A patrol robot's 6 kg power box stands on this part, which closes the battery tub and slides out sideways with the box for service. From the tub's middle, the walls stand at ±108 mm with ledges 25 mm wide, the mouths are at ±275 mm along the slide, and two 12 mm square stops against the walls have their faces at +253 mm; four M5 screws come up through the ledges at ±92 and ±240 mm, in holes drilled after welding to meet this part, and the box's M6 rubber mounts stand at ±72 mm across and −175 and +187 mm along. Four battery leads, up to 7.5 mm thick, rise at +264 mm along and −38, −15, 12 and 38 mm across, and must come free when it is drawn out toward the minus end; the weldment may be 2 mm out, spray gets in, and 150 are made a year.

It is a floor, a drawer and a lid in one, so I fold it from a single 2 mm steel sheet. It is 210 mm wide, which leaves 3 mm on each side for the weldment's error, and 550 mm long.

Partly drawn out, it has to carry the box as a cantilever. Two upturned lips, 16 mm high, make it about thirty times as stiff as the flat sheet. They also guide it along the walls. But nothing holds the inner end down. The box's middle lies at −27 mm and the ledges end at −265 mm, so box and cover, 8 kg together, tip once they are about 240 mm out. From 200 mm on, a hand has to carry the outer end.

At the plus end both corners are notched, 12 mm wide and back to 253 mm, so that they meet the stops.

Each battery lead sits in a 12 mm grommet hole with an 8 mm slot to the edge. Once the grommets are pushed out of their holes, the cover can be drawn away, and the leads slip out through the slots.

Press nuts in 6.4 mm holes take the M5 screws from below, where the sheet is too thin for a thread. Everything is laser-cut flat before the two bends, then powder-coated.

CAD program (CadQuery, mm):

```python
"""Tub cover. It is the power box's drawer: it slides on the ledges until its two notches meet their stops. Its slots let go of the battery's leads. x runs across the tub and y along the slide, both from the tub's middle; z is the height above the ground."""

import cadquery as cq

SIDES = (1, -1)
CLEAR = {3: 3.4, 4: 4.5, 5: 5.5, 6: 6.6, 8: 9, 10: 10.2, 12: 13}
CLINCH_HOLE = {3: 4.2, 4: 5.4, 5: 6.4}
TUBE = 30
POST_X = 125
TUB_HALF = POST_X - TUBE / 2
TUB_T = 2
TUB_Y = 283
TUB_TOP = 310
TUB_MOUTH = TUB_Y - 8
COVER_LIP, COVER_PLAY, COVER_SCREW_X, COVER_SCREW_Y = 16, 3, 92, 240  # the play on each side takes up the weldment's 2 mm
LEDGE_L = 530
COVER_STOP = 12
BATTERY_LEAD_X, BATTERY_LEAD_Y, BATTERY_LEAD_HOLE, BATTERY_LEAD_SLOT = {"plus": -38, "charge": -15, "data": 12, "minus": 38}, 264, 12, 8
BOX_MOUNTS = [(x, y) for x in (-72, 72) for y in (-175, 187)]


def trough(half, z0, z1, radius):
    """A block along the slide whose two long bottom edges are rounded."""
    return (
        cq.Workplane("XY", origin=(0, 0, z0))
        .box(2 * half, 2 * TUB_MOUTH, z1 - z0, centered=(True, True, False))
        .edges("|Y and <Z")
        .fillet(radius)
    )


TUB_INSIDE, COVER_Z, COVER_STOP_Y = TUB_HALF - TUB_T, TUB_TOP - TUB_T, LEDGE_L / 2 - COVER_STOP
COVER_HALF = TUB_INSIDE - COVER_PLAY
BATTERY_LEADS = [(x, BATTERY_LEAD_Y) for x in BATTERY_LEAD_X.values()]
COVER_SCREWS = [(e * COVER_SCREW_X, s * COVER_SCREW_Y) for e in SIDES for s in SIDES]

half, lip = COVER_HALF, COVER_Z + COVER_LIP
cover = trough(half, COVER_Z, lip, 2 * TUB_T).cut(trough(half - TUB_T, TUB_TOP, lip, TUB_T))

result = (
    cover.copyWorkplane(cq.Workplane("XY", origin=(0, 0, TUB_TOP)))
    .pushPoints([(e * (half - COVER_STOP / 2), (COVER_STOP_Y + TUB_MOUTH) / 2) for e in SIDES])
    .rect(COVER_STOP, TUB_MOUTH - COVER_STOP_Y)
    .cutThruAll()
    .pushPoints(COVER_SCREWS)
    .hole(CLINCH_HOLE[5])
    .pushPoints(BOX_MOUNTS)
    .hole(CLEAR[6])
    .pushPoints(BATTERY_LEADS)
    .hole(BATTERY_LEAD_HOLE)
    .pushPoints([(x, (y + TUB_MOUTH) / 2) for x, y in BATTERY_LEADS])
    .rect(BATTERY_LEAD_SLOT, TUB_MOUTH - BATTERY_LEAD_Y)
    .cutThruAll()
)
```
